Design the closure for either end of a steel gas drying cartridge. Take the cap's outer shoulder face as datum; inboard is towards the cartridge's middle.

- Body: 304L tube, 30.5 mm outside, 28.1 mm bore at its end, which lies 12 mm inboard.
- Port piece: its flat face sits 3 mm outboard of the datum. A spigot on it, 9.9 mm across and 1 mm long, points inboard. Its collar is 17 mm across.
- Filter: a sintered steel disc, 25 ± 0.02 mm by 3 mm, with its inner face 7 mm inboard. Gas must use most of its area and none may pass its rim.
- A 23 mm spring may bear on the disc's inner face.
- 17.2 bar, sometimes let in suddenly, which pushes the disc inboard with 840 N.
- Baked at 210 °C; no gaskets; helium-tight.
- Quantity: 2,000 a year.

With no gaskets allowed, both joints are welds, and I turn the cap from 304L bar to match the tube. The whole inside and the tube joint are cut in one chucking, so the filter seat runs true with the spigot.

The spigot is 28.0 mm across and 1 mm long, centres the cap in the tube and melts into the weld. Behind it the rim is 1.75 mm thick, about the tube's 1.2 mm wall plus the 0.5 mm spigot, so the weld can go right through.

The disc is pressed into a 24.92 mm seat, 0.08 mm tight. That seals its rim and has to hold the 840 N surge, which needs a test. A ledge 4 mm inboard leaves 22 mm open, and a cone leads to the 10 mm bore that takes the port's spigot. A 25.4 mm skirt keeps the spring roughly central.

The neck is 14 mm across, with a 1 mm bevel for the port weld.

The part in OpenSCAD (millimetres):

```openscad
// End cap. The shoulder is at z = 0 and the neck points up.

$fn = 96;

BODY_D = 30.5;
SHOULDER_R = 3;
END_BORE = 28.1;  // the tube's bore at its end; centres the cap
CAP_L = 12;  // shoulder to the blended weld seam
SPIGOT_L = 1;  // locates each weld and melts into its root, which leaves no crevice
SPIGOT_PLAY = 0.1;
RIM_BORE = 27;  // thins the cap's rim, so that the weld goes right through
RIM_L = 3;
NECK_D = 14;
NECK_L = 3;
NECK_R = 0.5;
NECK_BORE = 10;
WELD_BEVEL = 1;  // the weld fills it; the bead is not drawn
EDGE = 0.2;
FRIT_D = 25;  // rim ground to within 0.02
FRIT_T = 3;
FRIT_TIGHT = 0.08;  // in an H8 seat: no gas goes round the rim, and a surge leaves the upstream frit seated
FRIT_DEPTH = 4;  // shoulder to the ledge behind the frit
SKIRT_BORE = 25.4;  // centres the spring
LEAD_IN = 0.8;
CONE_D = 22;  // spreads the gas over the frit
END_WALL = 3;
CAP_SPIGOT_D = END_BORE - SPIGOT_PLAY;
RIM_STEP = (RIM_BORE - SKIRT_BORE) / 2;
FRIT_SEAT_D = FRIT_D - FRIT_TIGHT;

end = -CAP_L - SPIGOT_L;
frit_face = -FRIT_DEPTH - FRIT_T;
eps = 0.01;

// The face through (diameter, z) points, to be revolved about Z.
module half_section(points) {
    polygon([for (p = points) [p[0] / 2, p[1]]]);
}

// (diameter, z) points of a quarter arc of radius r, centred at diameter d and height z.
function quarter(d, z, r, start, turn) =
    let (steps = $fn / 4)
    [for (i = [0:steps])
        let (a = start + turn * i / steps)
        [d + 2 * r * cos(a), z + r * sin(a)]];

module cap() {
    rotate_extrude()
        difference() {
            half_section(concat(
                [[0, end], [CAP_SPIGOT_D - 2 * EDGE, end], [CAP_SPIGOT_D, end + EDGE],
                 [CAP_SPIGOT_D, -CAP_L], [BODY_D, -CAP_L]],
                quarter(BODY_D - 2 * SHOULDER_R, -SHOULDER_R, SHOULDER_R, 0, 90),
                quarter(NECK_D + 2 * NECK_R, NECK_R, NECK_R, 270, -90),
                [[NECK_D, NECK_L - WELD_BEVEL], [NECK_D - 2 * WELD_BEVEL, NECK_L], [0, NECK_L]]
            ));

            // Weld rim, skirt, frit seat, cone and bore
            half_section([
                [0, end - eps], [RIM_BORE, end - eps], [RIM_BORE, end + RIM_L],
                [SKIRT_BORE, end + RIM_L + RIM_STEP],
                [SKIRT_BORE, frit_face - LEAD_IN], [FRIT_SEAT_D, frit_face],
                [FRIT_SEAT_D, -FRIT_DEPTH], [CONE_D, -FRIT_DEPTH], [NECK_BORE, -END_WALL],
                [NECK_BORE, NECK_L + eps], [0, NECK_L + eps]
            ]);
        }
}

cap();
```
